- Covers one hip servo on top of the pelvis of a small walking robot. It carries no load beyond knocks in a fall.
- Datum: the hip yaw axis at the servo's top face; x outward, y to the rear.
- Servo top: x -16 to 16, y -12.5 to 30.5. M2 threads 6 mm deep at (-10, -8), (10, -8) and (13, 27.5), among others.
- Front cover: a 2 mm upright ABS panel with its rear face at y = -26. It must come off together with this part.
- A 7 mm cable spring runs along y = -20. From its clip at x = 3.4, 8.7 mm below the datum, it rises inward at 43 degrees. When the robot bows, the spring sinks lower and must not be pinched.
- Indoors, dry. Two a year, one for each hip.

This is a lid, so a flat panel is enough. I laser it from 2 mm ABS because the front cover is ABS too: the two can be bonded into one cover that lifts off with the screws.

The panel is as wide as the servo, 32 mm, and runs from the servo's tail at y = 30.5 forward to the cover at y = -26. Three 2.4 mm holes take M2 screws into the servo case.

The spring slopes down through the front of the panel to its clip and sinks further in a bow. A closed hole would have to be threaded over the spring, so I cut a slot open to the inner edge. It is 8 mm wide for the 7 mm spring and ends at x = 3.4, above the spring's clip. That leaves a strip only 2 mm wide in front of the slot, which the bonded cover backs up.

CAD program (CadQuery, mm):

```python
"""Waist top. Its origin is on the hip yaw axis, midway through the sheet: 1 mm above the servo's top face."""

import math
import cadquery as cq

SERVO_HALF = 16
SERVO_TAIL = 30.5
NOSE_HOLE = (10, 8)
TAIL_HOLE = (13, -27.5)
SHEET = 2
M2_CLEAR = 2.4
HIP_X = 40
SPRING_CLIP_REACH = 10
PELVIS_FRONT = -28
SPRING_D = 7
SPRING_X = 5
SPRING_Y = -20
SPRING_BEND_R, SPRING_BEND, SPRING_BEND_Z = 25, math.radians(47), 5.5  # it leaves the chest upright, and bends outward from this height
BRACKET_CLIP_Z = 16
SADDLE_WEB = 3
SADDLE_REACH = SADDLE_WEB + SERVO_TAIL
WAIST_REACH = 31

CHEST_Z = SADDLE_REACH + WAIST_REACH
SPRING_SLOPE = cq.Vector(math.sin(SPRING_BEND), 0, -math.cos(SPRING_BEND))
SPRING_UP = cq.Vector(math.cos(SPRING_BEND), 0, math.sin(SPRING_BEND))
SPRING_KNEE = (cq.Vector(1, 0, 0) - SPRING_UP) * SPRING_BEND_R
SPRING_ORIGIN = cq.Vector(SPRING_X, SPRING_Y, CHEST_Z + SPRING_BEND_Z)
SPRING_RUN = (BRACKET_CLIP_Z + SPRING_CLIP_REACH * SPRING_UP.z - SPRING_ORIGIN.z - SPRING_KNEE.z) / SPRING_SLOPE.z
SPRING_FOOT = SPRING_ORIGIN + SPRING_KNEE + SPRING_SLOPE * SPRING_RUN
WAIST_TOP_HOLES = [(-NOSE_HOLE[0], -NOSE_HOLE[1]), (NOSE_HOLE[0], -NOSE_HOLE[1]), (TAIL_HOLE[0], -TAIL_HOLE[1])]

front = PELVIS_FRONT + SHEET

panel = (
    cq.Workplane("XY")
    .center(0, (front + SERVO_TAIL) / 2)
    .rect(2 * SERVO_HALF, SERVO_TAIL - front)
    .extrude(SHEET / 2, both=True)
    .edges("|Z and >Y")
    .fillet(2)
    .faces(">Z")
    .workplane(origin=(0, 0, 0))
    .pushPoints(WAIST_TOP_HOLES)
    .hole(M2_CLEAR)
)

# the spring sinks into it when the robot bows
slot = (
    cq.Workplane("XY")
    .pushPoints([(-SERVO_HALF, SPRING_Y)])
    .slot2D(2 * (SPRING_FOOT.x - HIP_X + SERVO_HALF), SPRING_D + 1)
    .extrude(SHEET, both=True)
)

result = panel.cut(slot)
```
